The upper run of a rubber track rests on twin rollers. This part is one of the two equal discs of a roller; 1,600 are needed a year.

From the track's middle plane and the roller's axis:

- Track: its running face lies 37.5 mm from the axis. Guide lugs pass 20 to 32 mm from the middle plane and reach to 14.5 mm from the axis.
- Bearing: the inner ring's face is at 18 mm; bore 20 mm.
- A 20 mm axle clamps both discs against the bearings. Its head is 32 mm across and 8 mm thick; its M16 nut is 24 mm across flats, with the thread ending 56 mm out.
- A cap, 56 by 4 mm, closes the outer face with four M4 screws on a 44 mm circle.
- Load: up to 2 kN on the pair. Mud, grit and water.

Everything here is round, so the disc is turned from 6061-T6 bar, tapped and anodised against wet grit.

The track's lugs decide the middle. They come within 14.5 mm of the axis, so the neck that reaches in to the bearing is only 26 mm across. That leaves 1.5 mm of air and a 3 mm wall round the axle, and no room for a collar over the bearing's seal.

Outside the lugs the disc widens to 75 mm. It runs from 34 to 62 mm out, 2 mm clear of the lugs, and carries the belt on a face 28 mm wide with 2 mm chamfers.

A 35 mm pocket takes either the axle's head or its nut, so the same disc serves both ends. The cap lies flush in a recess 4 mm deep.

The nut doesn't bear on the aluminium itself. The bore's chamfer opens it to 21 mm, so a bare nut would have a ring 1.5 mm wide at most, 106 mm². The 200 N m usual for M16 pulls about 60 kN, which would put 570 MPa on that ring and 325 MPa on the neck's 185 mm² end, while 6061-T6 yields at about 276 MPa. So a steel washer 17 x 28 x 2.5 mm goes under the nut, which is tightened to 60 N m and no more. That clamps with about 19 kN, at 70 MPa under the washer and 100 MPa in the neck, and the thread still stands 1.5 mm out of the 8 mm high nut.

The model, in build123d:

```python
"""Return roller."""

import math
from build123d import *

ROLLER_D = 75
HUB_W = 36
DISC_IN = 34
DISC_OUT = 62
NUT_SEAT = 44  # a steel washer 17 x 28 x 2.5 lies under the nut, which gets 60 N m at most
CAP_T = 4
CAP_PCD = 44
NUT_POCKET = 35
THREAD = {3: (0.5, 2.5, 3.4), 4: (0.7, 3.3, 4.5), 5: (0.8, 4.2, 5.5), 6: (1, 5, 6.6), 8: (1.25, 6.8, 9), 10: (1.5, 8.5, 11),
          12: (1.75, 10.2, 13.5), 16: (2, 14, 18), 20: (2.5, 17.5, 22)}
X, Y, Z = Vector(1, 0, 0), Vector(0, 1, 0), Vector(0, 0, 1)
CUT = Mode.SUBTRACT


def polar(r, angle, about=(0, 0)):
    return about[0] + r * math.cos(math.radians(angle)), about[1] + r * math.sin(math.radians(angle))


def circle_of(pcd, count, start=0):
    return [polar(pcd / 2, start + 360 * k / count) for k in range(count)]


def facing(point, way, x_dir=None):
    """A place whose z points along way."""
    way = Vector(way)
    return Location(Plane(Vector(point), x_dir=x_dir or (Y if abs(way.X) > 0.9 else X - way * way.X), z_dir=way))


def on(z, points, way=1):
    """Places on a face at height z that looks up (1) or down (-1)."""
    return [facing((x, y, z), Z * way) for x, y in points]


def section(*corners):
    """Half section of a round piece, corners as (diameter, z) or (diameter, z, chamfer)."""
    flat, points = [Vector(c[0] / 2, 0, c[1]) for c in corners], []
    for k, corner in enumerate(corners):
        near = flat[k - 1], flat[(k + 1) % len(flat)]
        points += [flat[k] + (p - flat[k]).normalized() * corner[2] for p in near] if len(corner) > 2 else [flat[k]]
    return Face(Wire.make_polygon(points))


def sink(ats, *corners):
    """Takes a stepped hole, given as for section(), away at each place."""
    with Locations(*ats):
        add(Solid.revolve(section(*corners), 360, Axis.Z), mode=CUT)


def tap(d, depth, *ats):
    """Blind tapped holes: the tap drill goes two pitches deeper and ends in its point."""
    pitch, core, _ = THREAD[d]
    end = depth + 2 * pitch
    sink(ats, (0, 0), (d, 0), (d, -depth), (core, -depth), (core, -end), (0, -end - 0.3 * core))


def wheel_disc(d, shield, *recesses):
    """One half of a twin wheel; z = 0 is the middle of the track. shield: diameter of the collar that covers the bearing's seal; recesses: those of the rings in its face."""
    face, drop = [], CAP_T / len(recesses)
    for k, ring in enumerate(recesses):
        face += [(ring + 2 * drop, DISC_OUT - k * drop), (ring, DISC_OUT - (k + 1) * drop)]
    collar = [(26, HUB_W / 2 + 1), (shield, HUB_W / 2 + 1, 0.5), (shield, DISC_IN)] if shield else [(26, DISC_IN)]
    with BuildPart() as disc:
        revolve(section((20, HUB_W / 2, 0.5), (26, HUB_W / 2), *collar, (d, DISC_IN, 2), (d, DISC_OUT, 2), *face, (NUT_POCKET, DISC_OUT - CAP_T), (NUT_POCKET, NUT_SEAT), (20, NUT_SEAT, 0.5)), Axis.Z)
        tap(4, 9, *on(DISC_OUT - CAP_T, circle_of(CAP_PCD, 4)))
    return disc.part


result = wheel_disc(ROLLER_D, None, 58)
```
